Two live heat sinks, each 139.7 mm long and 12.7 mm apart end to end, must be tied in line and held off an earthed panel by a pair of these parts (600 a year), one under each row of 12.7 mm wide feet. Along the part from its middle, 6-32 flat-head screws (82 degrees, 7 mm heads) come from below at ±19.05 and ±133.35 mm and pull with 700 N, while earthed inserts with heads 8.9 mm across and 3.2 mm high enter from below at ±101.6 mm, directly under the live feet. A 2.4 mm insulating strip, set in 1.5 mm all round, will be bonded underneath; together they must give 6.4 mm through air and 9.5 mm along the surface from foot to panel, withstand 2.5 kV, and stay firm at 65 °C.

The screws clamp continuously on warm material, so I choose phenolic laminate, which doesn't soften or creep away as a thermoplastic might. It is sawn to width and routed, with no mould to pay for.

With the 2.4 mm strip below, 4.8 mm of thickness makes 7.2 mm of air distance. It also leaves 1.6 mm of solid laminate above the 3.2 mm insert pockets, which are blind because live metal lies directly over them. They are 9 mm across, enough for the heads and a film of epoxy.

At 295.3 mm long the rail passes the sinks by 1.6 mm at each end. The surface path there is 1.6 + 4.8 + 1.5 + 2.4 = 10.3 mm. At 19 mm wide it passes the feet by 3.15 mm a side, which gives more.

The countersinks open to 7.5 mm, so the live heads lie 0.3 mm below the bonding face. Every cut is made from that one face.

The part in build123d (millimetres):

```python
"""Base rail."""

from math import radians, tan
from build123d import *

INCH = 25.4
SINK_L = 139.7
SINK_GAP = 12.7
END_TO_HOLE = 12.7
RAIL_OVERHANG = 1.6
RAIL_L, RAIL_W, RAIL_T, RAIL_R = 2 * (SINK_L + RAIL_OVERHANG) + SINK_GAP, 19, 4.8, 2
HEAD_SUNK = 0.3  # the epoxy that bonds the insulating strip underneath seals and locks the live screw heads
MOUNT_SPAN = 8 * INCH
MOUNT_HEAD_H = 3.2
MOUNT_POCKET = 9
SCREW_HOLE, FLAT_HEAD_D, HEAD_ANGLE = 3.8, 7, 82
SINK_X = (SINK_L + SINK_GAP) / 2
HOLE_X = SINK_L / 2 - END_TO_HOLE
SIDES = (-1, 1)
RAIL_HOLES = [(side * SINK_X + end * HOLE_X, 0) for side in SIDES for end in SIDES]
RAIL_COUNTERSINK = FLAT_HEAD_D + 2 * HEAD_SUNK * tan(radians(HEAD_ANGLE / 2))
MOUNT_HOLES = [(side * MOUNT_SPAN / 2, 0) for side in SIDES]

with BuildPart() as rail:
    with BuildSketch():
        RectangleRounded(RAIL_L, RAIL_W, RAIL_R)
    extrude(amount=RAIL_T)
    with Locations(Rot(180, 0, 0)), Locations(RAIL_HOLES):
        CounterSinkHole(SCREW_HOLE / 2, RAIL_COUNTERSINK / 2, RAIL_T, HEAD_ANGLE)
    with Locations(Rot(180, 0, 0)), Locations(MOUNT_HOLES):
        Hole(MOUNT_POCKET / 2, MOUNT_HEAD_H)

result = rail.part
```
